Two of these legs hold an ultrasonic wedge between them, one on each side. Take the wedge's pivot axis as datum, with z up and x away from the vessel.

- Above is a crossbar from z = 55 to 70, spanning x = −6 to 6. Its face away from the vessel has a notch for the leg, 12.06 mm wide and 3 mm deep, with an M4 thread at z = 62.5.
- A steel pivot button with a 5.03 mm shank, 10 mm long, sits at the datum.
- A 3 mm stop pin is needed at z = 14 in one leg of each pair.
- The vessel's wall is at x = −14.
- Side load at the pivot: 180 N.
- One leg is removed by hand to change the wedge.
- One design should serve both sides. Twelve a year, wet.

Making the leg the same on both sides of its middle lets one design serve left and right. Both pin holes are in every leg, even where no stop pin is fitted.

The leg is 12 mm square over its lower half, and stays 8 mm off the vessel's wall. At the top it steps outward and laps over the crossbar with 9 mm of thickness, 3 of them inside the notch. A single M4 screw closes the joint, and once that is out the leg tips away about the wedge's pivot.

Sideways, the weakest place is the screw's hole: 180 N × 62.5 mm over 205 mm³ is 55 MPa, easy for 6061.

It is milled as a profile, with a small round relief where the lap meets the leg, so the crossbar's corner cannot hold it off its seat. The button's hole is reamed to 5 mm for a press fit.

CAD program (FreeCAD, mm):

```python
"""Fork arm. Laps over the yoke (the crossbar); without its screw it tips out of the notch about the wedge's pivot.
z = 0 lies 78 above that pivot, so the brief's heights are z + 78 here."""

import FreeCAD as App
import Part
from FreeCAD import Vector

PIVOT_L = 16
PIVOT_SEAT = 4
PIVOT_THREAD = 11
YOKE_W, YOKE_H, YOKE_TOP = 12, PIVOT_SEAT + PIVOT_THREAD, -PIVOT_L / 2
FORK_W = 12
FORK_L = 78
FORK_BRIDGE = 6
PIN_Z = -78
STOP_PIN = 14
NOTCH_DEEP = 3
CLEARANCE = {2: 2.4, 2.5: 2.9, 3: 3.4, 4: 4.5, 5: 5.5, 6: 6.6}
LEAD_IN = 0.3
PX = Vector(1, 0, 0)
PY = Vector(0, 1, 0)
MY = Vector(0, -1, 0)


def prism(low, high, corners):
    """Extrudes corners (x, z, radius) along Y."""
    points = [Vector(x, low, z) for x, z, r in corners]
    face = Part.Face(Part.makePolygon(points + points[:1]))
    solid = face.extrude(PY * (high - low))
    for x, z, r in corners:
        if r:
            middle = Vector(x, (low + high) / 2, z)
            edges = [e for e in solid.Edges if e.CenterOfMass.distanceToPoint(middle) < 0.001]
            solid = solid.makeFillet(r, edges)
    return solid


def drilled(d, depth, way, at):
    return Part.makeCylinder(d / 2, depth + 0.01, at, way)


def reamed(d, depth, way, at):
    """An H7 hole with its lead-in."""
    lead_in = Part.makeCone(d / 2 + LEAD_IN, d / 2, LEAD_IN, at, way)
    bore = Part.makeCylinder(d / 2, depth + 0.01 - LEAD_IN, at + way * LEAD_IN, way)
    return lead_in.fuse(bore)


w, floor, lap, tip = YOKE_W / 2, YOKE_W / 2 - NOTCH_DEEP, YOKE_TOP - YOKE_H - 0.5, YOKE_TOP - FORK_L
arm = prism(-FORK_W / 2, FORK_W / 2, [(w + FORK_BRIDGE, YOKE_TOP, 2), (w + FORK_BRIDGE, lap - 8, 4), (w, lap - 20, 8), (w, tip, 4), (-w, tip, 4), (-w, YOKE_TOP, 0)])
arm = arm.cut(Part.makeBox(floor + w, FORK_W, YOKE_TOP - lap, Vector(-w, -FORK_W / 2, lap)))
# clears the yoke's corner
arm = arm.cut(Part.makeCylinder(2.1, FORK_W, Vector(floor - 1.3, -FORK_W / 2, lap + 1.3), PY))
arm = arm.cut(drilled(CLEARANCE[4], FORK_BRIDGE + NOTCH_DEEP, PX, Vector(floor, 0, YOKE_TOP - YOKE_H / 2)))
arm = arm.cut(reamed(5, FORK_W, MY, Vector(0, FORK_W / 2, PIN_Z)))
arm = arm.cut(reamed(2.98, FORK_W, MY, Vector(0, FORK_W / 2, PIN_Z + STOP_PIN)))

result = arm.removeSplitter()
Part.show(result)
```
